A 45 kW pump drive of 41 kg, made 4,000 times a year, needs a rear frame that hangs on four M8 wall bolts at 272 x 648 mm; drives hang side by side, so the bolts are reached from above and below, and a hoist lifts the drive by two M8 eye bolts. The frame parts a dry IP55 room in front from a wet air channel at the wall, open at both ends, in air of 50 °C. Measured from the wall, it meets a 284 x 282 mm heat sink at 92 mm, with its power modules facing the dry room; two 120 mm fans centred at 62 mm; a choke and four capacitors that shed heat through pads at 50 mm, the capacitors held by M12 studs whose insulating nuts, with seals, close 26 mm holes to the channel; inner parts on 23 screw points between 66 and 164.5 mm; and the front housing's gasket at 165 mm, with M5 screws 290 mm apart.

One body has to carry, seal and cool. I die cast it in A380: at 4,000 a year, 23 posts, fins and a sealing lip come from one die, where welded sheet would need each added.

The deck is 3.5 mm thick, and its 248 x 162 mm window is smaller than the sink, which therefore closes it from behind. The fans reach 62 + 60 = 122 mm from the wall, so the deck rises to 125 mm over them. For choke and capacitors it sinks to a floor at 50 mm, with thirteen fins at 17 mm pitch on the wet side. Webs brace the tall posts.

The wall flanges, 4 mm thick at their root, lie in corner pockets open at the ends, where a spanner enters. The upper keyholes are 19 mm wide and pass over bolts already in the wall. If those two bolts take everything, each bears 41 x 9.81 / 2 = 201 N. Bosses in the top end take the eye bolts.

CAD program (FreeCAD, mm):

```python
"""Chassis, lying on its back: x across from the middle, y up the drive from 4 below the chassis, z out from the wall."""

import math

import FreeCAD as App
import Part
from FreeCAD import Vector

HEIGHT, WIDTH, DEPTH = 680, 308, 310
WALL, CAST_R, ROOT_R, SEAT_R = 3.5, 2.5, 1, 0.5  # of the castings: wall; radii at floors, at ribs and posts, where gussets meet the bolt pockets
DRAFT = 1
CLEAR = {3: 3.4, 4: 4.5, 5: 5.5, 6: 6.6}  # clearance holes
RIM_Z, BAND = 159, 13  # rear edge and depth of the raised band
LEDGE_Z = RIM_Z + BAND
LEDGE = 5  # from a screw's seat to the gasket's seat
GASKET_GAP = 2
SEAT_Z = LEDGE_Z - LEDGE
LIP_Z = SEAT_Z - GASKET_GAP
SCREW_X = 145
SIDE_SCREWS = [(s * SCREW_X, 277 + 190 * k) for k in range(3) for s in (-1, 1)]
ENTRY_SCREWS = [(s * SCREW_X, 28) for s in (-1, 1)]
WING_SCREWS = [(s * 139, 241) for s in (-1, 1)]  # inside, they hold the tips of the entry housing's cheeks down on its gasket
BOSS_D, BOSS_DRAFT = 10, 0.4  # on the chassis the bosses are tall and must be slim: there the seal passes close by the screws and lies on their whole face
COVER_THREAD = 12
MAINS_X, MOTOR_X = -84, 40  # middles of the two power paths
SIGNAL_X = (MAINS_X + MOTOR_X) / 2
CHASSIS_Y = (4, 676)
FLANGE_TOP_Y, FLANGE_T = 671, 4
REAR_HALF, CREST_HALF, STEP_HALF, LIP_HALF = 150, 151.3, 150.6, 149.7  # half widths from the wall to the lip
CREST_Z = 69  # the parting line along the sides
TOP_STEP_Z, TOP_STEP = 124, 1.2
CHASSIS_R = 5
DECK_Z, DECK_T = 92, 3.5
DECK_TOP = DECK_Z + DECK_T
POCKET_X, POCKET_Y, POCKET_DRAFT = 126, (27, 637), 1.5  # corner pockets for the wall bolts
GUSSET_TOE, GUSSET_HEELS = 11, (27, 41)
WALL_BOLT_X, WALL_BOLT_Y = 136, (15, 663)  # M8 wall bolts at 272 x 648
SLOT_W, KEYHOLE_D, KEYHOLE_DROP = 9.5, 19, 14.5
MOUTH_HALF = 122.8
HUMP_Z, HUMP_Y = 125, (55, 105)  # room for the fans
BAY_Z, BAY_Y = 46.5, (430, 460, 636)  # sunken bay for choke and capacitors
BAY_TOP = BAY_Z + DECK_T
PLINTH_D, PLINTH_Z = 17, 108  # hollow plinths carry the screw bosses that stand in the bay
PLINTHS = [(x + math.copysign(1, x), y) for x, y in SIDE_SCREWS[2:4]]
OUTLET_FINS, OUTLET_PITCH, OUTLET_FIN_T, OUTLET_FIN_Z = 13, 17, 2, 4
POST_D, POST_THREAD = 8, 10
LIFTING_HOLES, LIFTING_THREAD = [(s * 76, 101) for s in (-1, 1)], (8, 15)  # blind, in the top end, for eye bolts DIN 580 M8
LIFTING_BOSS, LIFTING_CORE, LIFTING_MOUTH = (15, 25), (6, 20), (10, 2.5)  # width and length of the boss, its cored hole and its countersink
WEB_T, WEB_Z = 2, 145  # webs brace the tall posts
GROMMET_AT, GROMMET = (134, 96), (12, 6, 16, 2)  # hole, bore, flange, flange thickness
MODULE_Y = 325
SINK_WINDOW = (248, 162)
SINK_SCREWS = [(x, y) for x in (-128, -44, 44, 128) for y in (-87, 87)] + [(-130, 0), (130, 0)]
FAN_TRAY_SCREW_Z = 129
FAN_TRAY_SCREWS = [(55 * k, FAN_TRAY_SCREW_Z) for k in range(-2, 3)]
PHASE_PITCH = 50
CHOKE_AT, CORE_Z = (MAINS_X, 547), 66
LEG = 30
AIR_GAP = 3
WINDOW_H = 3 * LEG + AIR_GAP
YOKE_Y = (WINDOW_H + LEG) / 2
CHOKE_SCREWS = [(x, y) for x in (-9, 9) for y in (-YOKE_Y, YOKE_Y)]
BANK_AT, CAN_PITCH = (57, CHOKE_AT[1]), 80
CANS = [(a * CAN_PITCH / 2, b * CAN_PITCH / 2) for b in (-1, 1) for a in (-1, 1)]
STUD_HOLE = 26
STUD_ROOM = 42
BANK_POST_Z = 68
BANK_POSTS = [(0, 0), (-70, 0), (70, 0), (0, -70), (0, 70)]
PLATE_Z = 163
CLAMP_POSTS = [(x, 118) for x in (-132, SIGNAL_X, 132)]
TERMINAL_POSTS = CLAMP_POSTS + [(-132, 192), (SIGNAL_X, 192), (132, 192)]
SHEET_T = 1.5
SENSOR_PLATE_Z = 132
SENSOR_POSTS = [(MOTOR_X + s * PHASE_PITCH / 2, 214) for s in (-1, 1)]
TRAY_TOP = PLATE_Z + SHEET_T
TRAY_POSTS = [(s * 130, y) for y in (295, 391) for s in (-1, 1)]
SHIELD_POSTS = [(s * 110, 652) for s in (-1, 1)]


def tan(degrees):
    return math.tan(math.radians(degrees))


def shifted(points, by):
    return [(x + by[0], y + by[1]) for x, y in points]


def level(z):
    """Sketch plane x, y."""
    return App.Placement(Vector(0, 0, z), App.Rotation())


def across(y):
    """Sketch plane x, z; it faces -y."""
    return App.Placement(Vector(0, y, 0), App.Rotation(Vector(1, 0, 0), 90))


def beside(x):
    """Sketch plane y, z; it faces +x."""
    return App.Placement(Vector(x, 0, 0), App.Rotation(Vector(1, 1, 1), 120))


def rods(plane, points, diameter, length):
    """Cylinders that start on a plane; with a negative length they go behind it."""
    along = plane.Rotation.multVec(Vector(0, 0, length))
    return [Part.makeCylinder(diameter / 2, abs(length), plane.multVec(Vector(x, y, 0)), along) for x, y in points]


def corners(points):
    """Each corner of an outline, the directions to its neighbours and half the angle between them."""
    ends = [Vector(x, y, 0) for x, y in points]
    for before, corner, after in zip([ends[-1], *ends], ends, [*ends[1:], ends[0]]):
        a, b = (before - corner).normalize(), (after - corner).normalize()
        yield corner, a, b, a.getAngle(b) / 2


def prism(plane, points, length, radius=0):
    """An outline on a plane, with round corners, extruded along the plane's normal."""
    if radius:
        arcs = []
        for corner, a, b, half in corners(points):
            run = radius / math.tan(half)
            middle = corner + (a + b).normalize() * (radius / math.sin(half) - radius)
            arcs.append([plane.multVec(p) for p in (corner + a * run, middle, corner + b * run)])
        edges = []
        for arc, following in zip(arcs, [*arcs[1:], arcs[0]]):
            edges += [Part.Arc(*arc).toShape(), Part.LineSegment(arc[2], following[0]).toShape()]
        wire = Part.Wire(edges)
    else:
        wire = Part.makePolygon([plane.multVec(Vector(x, y, 0)) for x, y in [*points, points[0]]])
    return Part.Face(wire).extrude(plane.Rotation.multVec(Vector(0, 0, length)))


def through(points, radius=0):
    """An outline in y, z that reaches through everything along x."""
    return prism(beside(-HEIGHT), points, 2 * HEIGHT, radius)


def both_sides(half):
    """A symmetric outline from the corners of its right half."""
    return [*half, *((-u, v) for u, v in half[::-1])]


def cones(points, diameter, start, end, draft=DRAFT):
    """Drafted bosses or cored holes along z: the diameter holds at start and grows toward end."""
    radii = diameter / 2, diameter / 2 + abs(end - start) * tan(draft)
    low, high = radii if end > start else radii[::-1]
    return [Part.makeCone(low, high, abs(end - start), Vector(x, y, min(start, end))) for x, y in points]


def edges_at(shape, z):
    return [edge for edge in shape.Edges if abs(edge.CenterOfMass.z - z) < 0.01]


def new_edges(shape, *before):
    """The edges of a shape that lie on no edge of the shapes it was made from."""
    old = [(edge.BoundBox, edge) for part in before for edge in part.Edges if not edge.Degenerated]
    for box, _ in old:
        box.enlarge(0.01)
    found = []
    for edge in shape.Edges:
        if edge.Degenerated:
            continue
        point = edge.valueAt(0.55 * edge.FirstParameter + 0.45 * edge.LastParameter)
        vertex = Part.Vertex(point)
        if not any(box.isInside(point) and vertex.distToShape(other)[0] < 0.001 for box, other in old):
            found.append(edge)
    return found


def round_off(room, open_z, radius, *before):
    """Rounds the edges that the last cut has left on a room, but not those of its open side."""
    return room.makeFillet(radius, [edge for edge in new_edges(room, *before) if abs(edge.CenterOfMass.z - open_z) > 0.01])


def frustum(rear, front, radius):
    """A block with leaning sides and round corners between two rectangles (half width, y0, y1, z)."""
    (w0, a0, b0, z0), (w1, a1, b1, z1) = rear, front
    block = prism(beside(-WIDTH), [(a0, z0), (b0, z0), (b1, z1), (a1, z1)], 2 * WIDTH)
    block = block.common(prism(across(2 * HEIGHT), both_sides([(w0, z0), (w1, z1)]), 4 * HEIGHT))
    if radius:
        block = block.makeFillet(radius, [e for e in block.Edges if e.BoundBox.ZLength > abs(z1 - z0) / 2])
    return block


def drafted(half, y0, y1, start, end, radius, draft=DRAFT):
    """A block that has these sizes at z = start and narrows toward z = end."""
    lean = abs(end - start) * tan(draft)
    return frustum((half, y0, y1, start), (half - lean, y0 + lean, y1 - lean, end), radius)


def vaulted(block, points, corner_r, side_r):
    """A block under a roof with this outline in y, z, rounded along both sides of the roof."""
    roof = through(points, corner_r)
    vault = block.common(roof)
    return vault.makeFillet(side_r, [edge for edge in new_edges(vault, block, roof) if abs(edge.CenterOfMass.x) > 1])


def corner_pocket(end):
    """The room for a right-hand wall bolt, at the lower (0) or upper (1) end. A gusset stays on its outer side."""
    y, out = POCKET_Y[end], 2 * end - 1
    toe_y, reach = (CHASSIS_Y[0], FLANGE_TOP_Y)[end] - out * CHASSIS_R, 45
    far, lean = y + out * reach, reach * tan(POCKET_DRAFT)
    gusset_x = REAR_HALF - WALL

    gusset = prism(level(0), [(gusset_x, y), (gusset_x + lean, far), (WIDTH, far), (WIDTH, y)], DECK_Z)
    gusset = gusset.common(through([(y, 0), (y, GUSSET_HEELS[end]), (toe_y, GUSSET_TOE), (toe_y + out, 0)]))
    gusset = gusset.makeFillet(ROOT_R, [edge for edge in gusset.Edges if edge.CenterOfMass.x < WIDTH - 1
                                        and edge.CenterOfMass.z > 1 and abs(edge.CenterOfMass.y - y) > 1])

    block = prism(level(0), [(POCKET_X, y), (POCKET_X - lean, far), (WIDTH / 2, far), (WIDTH / 2, y)], DEPTH)
    block = block.common(through([(y, FLANGE_T), (far, FLANGE_T - lean), (far, DECK_Z + lean), (y, DECK_Z)]))
    block = block.makeFillet(ROOT_R, [edge for edge in block.Edges if edge.CenterOfMass.x < gusset_x and abs(edge.CenterOfMass.y - far) > 1])
    pocket = block.cut(gusset)
    return pocket.makeFillet(SEAT_R, [edge for edge in new_edges(pocket, block, gusset) if edge.BoundBox.XMin < REAR_HALF])


def air_channel():
    """The room behind the deck, open to the wall and at both ends."""
    ramp, low, high = BAY_Y
    deck = [(ramp, DECK_Z), (low, BAY_Z), (high, BAY_Z), (high + 1, DECK_Z), (HEIGHT + 9, DECK_Z), (HEIGHT + 9, -1), (-9, -1)]
    walls = drafted(REAR_HALF - WALL, POCKET_Y[0] + WALL, POCKET_Y[1] - WALL, 0, HUMP_Z, WALL)
    mouth = vaulted(drafted(MOUTH_HALF, -5, HEIGHT + 5, 0, DEPTH, 0),
                    [(-9, HUMP_Z), (HUMP_Y[0], HUMP_Z), (HUMP_Y[1], DECK_Z), *deck], 2 * CAST_R, CAST_R)

    plinths = Part.makeCompound(cones(PLINTHS, PLINTH_D, PLINTH_Z, OUTLET_FIN_Z, 1.5 * DRAFT))
    plinths = plinths.makeFillet(CAST_R, edges_at(plinths, PLINTH_Z))
    hollows = round_off(plinths.common(walls), OUTLET_FIN_Z, ROOT_R, plinths, walls)

    fin = drafted(OUTLET_FIN_T / 2, low + 10, FLANGE_TOP_Y - 3, OUTLET_FIN_Z, DECK_Z, 0, -DRAFT)
    nut_room = drafted(STUD_ROOM / 2, -STUD_ROOM / 2, STUD_ROOM / 2, BAY_TOP, 0, 0, -DRAFT)
    fins = Part.makeCompound([fin.translated(Vector(OUTLET_PITCH * (k - (OUTLET_FINS - 1) / 2), 0, 0)) for k in range(OUTLET_FINS)])
    fins = fins.cut([nut_room.translated(Vector(x, y, 0)) for x, y in shifted(CANS, BANK_AT)])

    roof = through([(-9, DECK_Z), *deck], 2 * CAST_R)
    room = round_off(walls.common(roof), 0, CAST_R, walls, roof)
    room = room.fuse([hollows, mouth]).removeSplitter()
    channel = room.cut(fins.Solids)
    return channel.makeFillet(ROOT_R, [edge for edge in new_edges(channel, room, fins) if edge.BoundBox.ZMin > BAY_Z - 1])


def chassis_posts():
    """Places, top and thread of the cast posts"""
    return [(TERMINAL_POSTS, PLATE_Z, 4), (TRAY_POSTS, PLATE_Z, 4), (SHIELD_POSTS, TRAY_TOP, 4), (SENSOR_POSTS, SENSOR_PLATE_Z, 4),
            (shifted(BANK_POSTS, BANK_AT), BANK_POST_Z, 4), (shifted(CHOKE_SCREWS, CHOKE_AT), CORE_Z, 5)]


def web(start, end):
    """A drafted rib with a round crest, on the deck between two points."""
    run, root = Vector(*end, 0) - Vector(*start, 0), WEB_T / 2 + (WEB_Z - DECK_Z) * tan(DRAFT)
    up = Vector(0, 0, 1)
    plane = App.Placement(Vector(*start, 0), App.Rotation(up.cross(run), up, run, "ZYX"))
    return prism(plane, both_sides([(root, DECK_Z), (WEB_T / 2, WEB_Z)]), run.Length, 0.4 * WEB_T)


def post_webs():
    """From each tall post to the wall beside it, and between the two in the middle."""
    middle = [post for post in TERMINAL_POSTS if post[0] == SIGNAL_X]
    return [web(*middle), *(web((x, y), (x, HEIGHT)) for x, y in SHIELD_POSTS),
            *(web((x, y), (math.copysign(WIDTH / 2, x), y)) for x, y in TERMINAL_POSTS + TRAY_POSTS if x != SIGNAL_X)]


def tub():
    """The sealed room in front of the deck, less what stands in it."""
    ramp, low, high = BAY_Y
    slant, roof = DECK_T / 2, HUMP_Z + DECK_T
    hump = vaulted(drafted(MOUTH_HALF + DECK_T, 0, HEIGHT, BAY_Z, DEPTH, 0),
                   [(-9, 0), (-9, roof), (HUMP_Y[0] + 1, roof), (HUMP_Y[1] + 6, DECK_Z), (HUMP_Y[1] + 6, 0)],
                   2 * CAST_R + DECK_T, CAST_R + DECK_T)

    lug_top = FAN_TRAY_SCREW_Z + POST_D / 2
    lug = drafted(POST_D / 2, 0, CHASSIS_Y[0] + POST_THREAD + 6, lug_top, HUMP_Z, 3, -2 * DRAFT)
    lug = lug.makeFillet(2.5, edges_at(lug, lug_top))

    wide, long = LIFTING_BOSS
    boss_top = LIFTING_HOLES[0][1] + wide / 2
    lifting_boss = drafted(wide / 2, CHASSIS_Y[1] - long, HEIGHT, boss_top, DECK_Z, 5, -2 * DRAFT)
    lifting_boss = lifting_boss.makeFillet(4.5, edges_at(lifting_boss, boss_top))

    # the wing boss necks down toward the wall
    r = POST_D / 2
    lean = (LIP_Z - DECK_Z) * tan(DRAFT / 2)
    crown, foot = [], []
    for corner, a, b, half in corners(shifted([(-r, -r), (r / 2, -r), (10, -1), (10, 1), (r / 2, r), (-r, r)], WING_SCREWS[1])):
        crown.append(corner + Vector(0, 0, LIP_Z))
        foot.append(corner - (a + b).normalize() * (lean / math.sin(half)) + Vector(0, 0, DECK_Z))
    wing_boss = Part.makeLoft([Part.makePolygon([*foot, foot[0]]), Part.makePolygon([*crown, crown[0]])], True, True)
    wing_boss = wing_boss.makeFillet(r - 0.5, [e for e in wing_boss.Edges if e.BoundBox.ZLength > 1 and e.CenterOfMass.x < WING_SCREWS[1][0] + r])

    on_walls = [*(lug.translated(Vector(x, 0, 0)) for x, _ in FAN_TRAY_SCREWS),
                *(lifting_boss.translated(Vector(x, 0, 0)) for x, _ in LIFTING_HOLES),
                wing_boss, wing_boss.mirror(Vector(0, 0, 0), Vector(1, 0, 0))]

    plinths = Part.makeCompound(cones(PLINTHS, PLINTH_D + 2 * WALL, PLINTH_Z + WALL, BAY_Z, 1.5 * DRAFT))
    plinths = plinths.makeFillet(WALL, edges_at(plinths, PLINTH_Z + WALL))
    screw_bosses = cones(SIDE_SCREWS + ENTRY_SCREWS, BOSS_D, LIP_Z, DECK_Z, BOSS_DRAFT)
    bosses = plinths.fuse(screw_bosses)
    bosses = bosses.makeFillet(1.5 * ROOT_R, new_edges(bosses, plinths, *screw_bosses))

    stems = [stem for points, top, thread in chassis_posts() for stem in cones(points, 2 * thread, top, BAY_Z, DRAFT / 2)]
    webs = post_webs()
    posts = stems[0].fuse([*stems[1:], *webs])
    posts = posts.makeFillet(1.5 * ROOT_R, new_edges(posts, *stems, *webs))

    block = drafted(LIP_HALF - WALL, CHASSIS_Y[0] + WALL, CHASSIS_Y[1] - WALL, LIP_Z, BAY_TOP, WALL)
    above_deck = through([(0, DECK_TOP), (ramp + slant, DECK_TOP), (low + slant, BAY_TOP), (high - DECK_T, BAY_TOP),
                          (high + 1 - DECK_T, DECK_TOP), (HEIGHT, DECK_TOP), (HEIGHT, DEPTH), (0, DEPTH)], 2 * CAST_R)
    room = round_off(block.common(above_deck), LIP_Z, CAST_R, block, above_deck)
    for standing in ([hump], [*on_walls, *bosses.Solids], posts.Solids):
        room = round_off(room.cut(standing), LIP_Z, ROOT_R, room, *standing)
    return room


def lifting_cores():
    cores = []
    for x, z in LIFTING_HOLES:
        for (diameter, depth), taper in ((LIFTING_CORE, 1.5 * DRAFT), (LIFTING_MOUTH, 45)):
            cores.append(Part.makeCone(diameter / 2, diameter / 2 - depth * tan(taper), depth,
                                       Vector(x, CHASSIS_Y[1] - TOP_STEP, z), Vector(0, -1, 0)))
    return cores


def chassis_body():
    low, high = CHASSIS_Y
    top = [(high - TOP_STEP, CREST_Z), (high - TOP_STEP, TOP_STEP_Z - 2 * TOP_STEP), (high, TOP_STEP_Z), (high, LIP_Z)]
    front = frustum((STEP_HALF, 0, HEIGHT, CREST_Z), (LIP_HALF, 0, HEIGHT, LIP_Z), 0)
    front = front.common(through([(low, LIP_Z), (low, CREST_Z), *top]))
    front = front.makeFillet(CHASSIS_R, [edge for edge in front.Edges if edge.BoundBox.ZLength > 1])
    front = front.cut(through([(FLANGE_TOP_Y, 0), (FLANGE_TOP_Y, DECK_Z - 12), (high, DECK_Z), (high, 0)]))

    holes = [drafted(SINK_WINDOW[0] / 2, MODULE_Y - SINK_WINDOW[1] / 2, MODULE_Y + SINK_WINDOW[1] / 2, DECK_TOP, DECK_Z, 4, 3 * DRAFT)]
    holes += rods(level(DECK_Z), shifted(SINK_SCREWS, (0, MODULE_Y)), CLEAR[5], DECK_T)
    holes += cones([GROMMET_AT], GROMMET[0], DECK_Z, DECK_TOP, 2 * DRAFT)
    holes += cones(shifted(CANS, BANK_AT), STUD_HOLE, BAY_Z, BAY_TOP, 5 * DRAFT)
    holes += rods(level(LIP_Z), SIDE_SCREWS + ENTRY_SCREWS, 5, -COVER_THREAD)
    for points, z, thread in chassis_posts():
        holes += rods(level(z), points, thread, -POST_THREAD * thread / 4)
    holes += rods(level(LIP_Z), WING_SCREWS, 4, -POST_THREAD)
    holes += rods(across(low), FAN_TRAY_SCREWS, 4, -POST_THREAD)
    holes += rods(across(high - TOP_STEP), LIFTING_HOLES, LIFTING_THREAD[0], LIFTING_THREAD[1])
    holes += lifting_cores()

    pockets = [corner_pocket(end) for end in (0, 1)]
    body = frustum((REAR_HALF, low, FLANGE_TOP_Y, 0), (CREST_HALF, low, FLANGE_TOP_Y, CREST_Z), CHASSIS_R)
    body = body.fuse(front).removeSplitter()
    body = body.cut([*pockets, *(pocket.mirror(Vector(0, 0, 0), Vector(1, 0, 0)) for pocket in pockets)])
    return body.cut([air_channel(), tub()]).cut(holes)


slots = []  # open slots below, keyholes above
for x in (-WALL_BOLT_X, WALL_BOLT_X):
    left, right = x - SLOT_W / 2, x + SLOT_W / 2
    for y in WALL_BOLT_Y:
        foot = y - KEYHOLE_DROP
        slot = Part.Wire([
            Part.LineSegment(Vector(right, foot, 0), Vector(right, y, 0)).toShape(),
            Part.Arc(Vector(right, y, 0), Vector(x, y + SLOT_W / 2, 0), Vector(left, y, 0)).toShape(),
            Part.LineSegment(Vector(left, y, 0), Vector(left, foot, 0)).toShape(),
            Part.Arc(Vector(left, foot, 0), Vector(x, foot - SLOT_W / 2, 0), Vector(right, foot, 0)).toShape(),
        ])
        slots.append(Part.Face(slot).extrude(Vector(0, 0, FLANGE_T)))
    slots.append(Part.makeCylinder(KEYHOLE_D / 2, FLANGE_T, Vector(x, WALL_BOLT_Y[1] - KEYHOLE_DROP, 0)))

result = chassis_body().cut(slots)
Part.show(result)
```
